Seal the lid of a drone's electronics bay against spray and the daily hose. The lid comes off for service.

Datum: middle of the bay, at the top of the metal frame; x forward, y left. The bay is open over x ±77 and y ±160, with flat painted metal beyond: two side beams, and two cross members that butt against them at y ±160.

The plastic lid bears on the metal at the bay's four corners, round its screws at x ±86, y ±143, and with a narrow lip inside the channel across the front and rear. It leaves a channel 1 mm high for the seal:
- along both sides from y 160.2 to the lid's edge at 165,
- across the front from x 98.7 to 105.5,
- across the rear from x −78.8 to the lid's edge at −83.5; outside y ±120 the lid runs on to −96, and the channel ends at −84.5.

Two rubber lead entries, 38 mm wide, stand on the rear stretch at y ±74.

The lid is held by a few screws far apart, so it can't press hard. One per aircraft, 4,000 a year.

Few screws and a plastic lid mean that the seal must be soft. Solid rubber would bow the lid between screws, so I use soft closed-cell EPDM foam, which doesn't soak up water. It is 1.5 mm thick free and is squeezed by a third in the 1 mm channel. The lid itself bears on the metal round its corner screws, so they can't crush the foam further. Along the sides a hand can press it flatter, but it springs back.

The ring measures 188.5 by 330 mm outside. Its sides and rear are 4.5 mm wide; the front, where the channel is wider, gets 6 mm. It keeps 0.2 mm or more from the channel's inner edge and 0.5 mm from its outer edge at the front, so that it can spread a little. At the sides, and at the rear within y ±120, it ends flush with the lid's edge.

It is one closed ring without a joint, because a butt joint is where water would get in. A die cuts inside and outside in one stroke from sheet. The corners are rounded to 2 mm outside and 1 mm inside, so they don't tear when the ring is lifted.

The ring alone doesn't keep the bay dry. The two front screws, at x 86, go through the lid inside the ring, and water can creep down their holes. So each gets a rubber-faced sealing washer for a 4.2 mm screw under its head. The ring also crosses the four joints between cross members and side beams, where water can creep beneath it. So they are filled along their whole length with neutral-cure sealant, wiped flush so that the lid still bears on the metal. It cures before the ring is laid, or the foam would stick to it and tear when lifted.

CAD program (CadQuery, mm):

```python
"""Bay gasket. Lies on cured sealant where it crosses the frame's joints; the lid's front screws, inside it, have sealing washers."""

import cadquery as cq

BEAM_Y = 185
BEAM_W = 50
BAY_Y = BEAM_Y - BEAM_W / 2
LID_Y = BAY_Y + 5
BAY_SEAL = (-83.5, 105)
BAY_SEAL_T = 1.5


def rect(u0, u1, v0, v1, radius, thickness):
    return (
        cq.Workplane("XY", origin=((u0 + u1) / 2, (v0 + v1) / 2, 0))
        .rect(u1 - u0, v1 - v0)
        .extrude(thickness)
        .edges("|Z")
        .fillet(radius)
    )


thickness = BAY_SEAL_T
gasket = rect(*BAY_SEAL, -LID_Y, LID_Y, 2, thickness)
opening = rect(BAY_SEAL[0] + 4.5, BAY_SEAL[1] - 6, -BAY_Y - 0.5, BAY_Y + 0.5, 1, thickness)

result = gasket.cut(opening)
```
